This block closes one end of an upper buffer tank whose long sides are two clamped glass plates.

Datum: post axis and underside; x points away from the buffer, y across.
- Post: 20 mm shoulder below, 10 mm neck above. Its nut and the lid bear at z = 60.
- Tank floor: 72 wide, 20 thick, meets the block at x = -36. Its side grooves, 8 wide and 2.5 deep at z = 12, continue here.
- Glass: y = ±36.8. A 5 mm sponge gasket, squeezed 25 to 40%, turns up to x = -28 on an 8 mm radius.
- Clamps, each side: M8 stud, 18 mm deep, x = -7, z = 30; heel on x = 7 to 17; 5 mm dowel, 11 deep, x = 11, z = 18 (-y) or 42 (+y).
- Two M4 contact pins on top, 10.2 mm deep: x = -28, y = ±9.525.

Knob torque reaches 0.6 N m, about 375 N per stud. TBE buffer, 4 to 50 °C. Make 300 yearly.

The block has to seal against two glasses, anchor their clamps and rest on one post. I mill it from solid clear acrylic, 53 x 72 x 60 mm, so that it can be cemented to the tank floor. It is annealed first, because machined acrylic crazes at the cement.

At 72 mm wide it stands 0.8 mm off each glass. With grooves 2.5 mm deep the gasket is squeezed to 3.3 mm, (5 - 3.3)/5 = 34%. The grooves run out at the top, which leaves the cutter a free way out.

The post's hole is 10.5 mm and passes through solid material, about 31 mm from the buffer. All other holes are blind, so none opens a way for a leak.

The M8 threads are 20 mm deep. Over the 18 mm in use, 375 N shears about π x 8 x 18/2 = 226 mm², or 1.7 MPa, which acrylic carries easily. The M4 threads are 12 mm deep, so the pins don't bottom. The length ends at x = 17, where the clamps' heels end.

CAD program (FreeCAD, mm):

```python
"""Anode block."""

import math

import FreeCAD as App
import Part
from FreeCAD import Vector

NOTCH_W = 308
TANK_L = 414
TANK_W = 72
TANK_H = 60
BLOCK_R = 2
BLOCK_L = (TANK_L - NOTCH_W) / 2
GROOVE_W, GROOVE_DEEP, GROOVE_Z, GROOVE_R = 8, 2.5, 12, 8
POST_X = 190
NECK_HOLE = 10.5
GUIDE_X = 201
GUIDE_Z = 12
GUIDE_IN = 11
GUIDE_HOLE = 5.1
STUD_X = 183
STUD_Z = TANK_H / 2
STUD_D = 8
STUD_TAP = 20
STUD_DRILL = 23
PIN_X, PIN_PAIR = 162, 19.05
PIN_STUD = 4
PIN_TAP = 12
PIN_DRILL = 14
RED_PINS = (-PIN_PAIR / 2, PIN_PAIR / 2)
TAP_DRILL = {4: 3.3, 6: 5, 8: 6.8}


def blind_thread(d, tapped, drilled, point=0.3):
    """The room of a tapped hole that goes down from z = 0; the drill's point is a share of its diameter."""
    core = TAP_DRILL[d]
    thread = Part.makeCylinder(d / 2, tapped, Vector(0, 0, -tapped))
    drill = Part.makeCylinder(core / 2, drilled - tapped, Vector(0, 0, -drilled))
    tip = Part.makeCone(0, core / 2, point * core, Vector(0, 0, -drilled - point * core))
    return thread.multiFuse([drill, tip]).removeSplitter()


def seal_band(width):
    """The block's share of the gasket's U: one corner and the leg above it, on the XZ plane."""
    x = NOTCH_W / 2 - POST_X
    z = GROOVE_Z + GROOVE_R
    outer = GROOVE_R + width / 2
    inner = GROOVE_R - width / 2
    c = math.sqrt(0.5)
    edges = [
        Part.Arc(Vector(x, 0, z - outer), Vector(x + outer * c, 0, z - outer * c), Vector(x + outer, 0, z)).toShape(),
        Part.LineSegment(Vector(x + outer, 0, z), Vector(x + outer, 0, TANK_H)).toShape(),
        Part.LineSegment(Vector(x + outer, 0, TANK_H), Vector(x + inner, 0, TANK_H)).toShape(),
        Part.LineSegment(Vector(x + inner, 0, TANK_H), Vector(x + inner, 0, z)).toShape(),
        Part.Arc(Vector(x + inner, 0, z), Vector(x + inner * c, 0, z - inner * c), Vector(x, 0, z - inner)).toShape(),
        Part.LineSegment(Vector(x, 0, z - inner), Vector(x, 0, z - outer)).toShape(),
    ]
    return Part.Face(Part.Wire(edges))


pins = RED_PINS

x_min = NOTCH_W / 2 - POST_X
x_max = x_min + BLOCK_L
block = Part.makeBox(BLOCK_L, TANK_W, TANK_H, Vector(x_min, -TANK_W / 2, 0))
corners = [e for e in block.Edges
           if e.BoundBox.ZLength > TANK_H / 2 and abs(e.CenterOfMass.x - x_max) < 1e-4]
block = block.makeFillet(BLOCK_R, corners)
block = block.cut(Part.makeCylinder(NECK_HOLE / 2, TANK_H + 2, Vector(0, 0, -1)))

for side in (-1, 1):
    y = side * TANK_W / 2
    groove = seal_band(GROOVE_W).translated(Vector(0, y, 0)).extrude(Vector(0, -side * GROOVE_DEEP, 0))
    block = block.cut(groove)

    stud = blind_thread(STUD_D, STUD_TAP, STUD_DRILL)
    stud.Placement = App.Placement(Vector(STUD_X - POST_X, y, STUD_Z),
                                   App.Rotation(Vector(1, 0, 0), -side * 90))
    block = block.cut(stud)

    guide = Part.makeCylinder(GUIDE_HOLE / 2, GUIDE_IN,
                              Vector(GUIDE_X - POST_X, y, STUD_Z + side * GUIDE_Z), Vector(0, -side, 0))
    block = block.cut(guide)

for y in pins:
    pin = blind_thread(PIN_STUD, PIN_TAP, PIN_DRILL)
    block = block.cut(pin.translated(Vector(PIN_X - POST_X, y, TANK_H)))

result = block.removeSplitter()
Part.show(result)
```
